The carriage of a panel gantry holds a lift drive, switches and a moving ram, all on the front of one plate. A guard has to go round the front and both sides; separate sheets close it above and below.

- Plate: 626 mm wide, 430 mm high, 20 mm thick. Each side edge has two M6 threads, 100 and 320 mm above its lower edge and 10 mm from its back.
- Measured from the plate's back, the machinery reaches 320 mm forward. The lift drive stands up to 425 mm above the plate's lower edge; the ram, its energy chain and the neck of the traverse drive pass out through openings in the closing sheets, which are open to the back.
- The plate's lower edge is 2,400 mm above the floor. The guard comes off forwards for service, in the hands of one person on a work platform.
- Whoever works up there may bump into it, and dust should not lodge on it.
- Not load-bearing.
- 60 a year.

One sheet folded into a U covers three sides without a seam. I use 2 mm DC01, laser cut and powder coated; at about 9 kg, or 11 kg with the closing sheets, one person on a work platform can lift it off.

The U is 631 mm wide outside and 627 mm inside, 1 mm more than the plate. Two 6.6 mm holes in each side meet the M6 threads in the plate's edges, and with four screws out the cover slides forwards. At 626 mm inside it would have no play for that: the coat takes about 0.1 mm on each inner face, so the cover would be 0.2 mm too tight and jam on the plate. At 627 mm, 0.8 mm of play is left under the coat, and the screws draw the sides in. The closing sheets are welded into the U, so I ask their designer to make them 626.8 mm wide, 1 mm more than a U of 626 mm inside would take. The U is 350 mm deep, which keeps 28 mm between the front sheet and the machinery. The height of 450 mm covers plate and drive with room for the closing sheets.

The two front corners have an outer radius of 45 mm. They are kinder to a shoulder than a sharp fold, and they stiffen the large flat front. Each rear edge also has a notch, 135 mm high and 20 mm deep.

The model, in FreeCAD:

```python
"""Cover wrap. Front on z = 0, from x = 0 across; y is up from its middle.

The plate's back is z = 350 and its lower edge y = -220. COVER_BOTTOM, COVER_SCREW_ZS and
the first two values of COVER_NOTCH are heights above the floor, where that edge is at 2400.
"""

import FreeCAD as App
import Part
from FreeCAD import Vector

PLATE = (626, 430, 20)
COVER = (631, 350, 450, 2)  # wide, deep, high, thick; inside 1 wider than the plate, so that it slides off when coated
COVER_R, COVER_BOTTOM = 45, 2395
COVER_SCREW_ZS, COVER_NOTCH = (2500, 2720), (2525, 2660, 20)
CLEAR = {4: 4.5, 5: 5.5, 6: 6.6, 8: 9, 10: 11, 12: 13.5, 16: 17.5, 20: 22}
RIGHT = Vector(1, 0, 0)


def block(x, y, z):
    """A box between pairs of x, y and z."""
    return Part.makeBox(x[1] - x[0], y[1] - y[0], z[1] - z[0], Vector(x[0], y[0], z[0]))


def round_front(box, radius):
    """The box, centred on y = 0, with its two front edges along y rounded."""
    middle_z = box.CenterOfMass.z
    edges = [e for e in box.Edges if abs(e.CenterOfMass.y) < 0.001 and e.CenterOfMass.z < middle_z - 1]
    return box.makeFillet(radius, edges)


wide, deep, high, thick = COVER
middle = COVER_BOTTOM + high / 2
height = (-high / 2, high / 2)

outside = round_front(block((0, wide), height, (0, deep)), COVER_R)
inside = round_front(block((thick, wide - thick), height, (thick, deep)), COVER_R - thick)
wrap = outside.cut(inside)

wrap = wrap.cut(block((0, wide), (COVER_NOTCH[0] - middle, COVER_NOTCH[1] - middle), (deep - COVER_NOTCH[2], deep)))
for z in COVER_SCREW_ZS:
    start = Vector(-1, z - middle, deep - PLATE[2] / 2)
    wrap = wrap.cut(Part.makeCylinder(CLEAR[6] / 2, wide + 2, start, RIGHT))

result = wrap.removeSplitter()
Part.show(result)
```
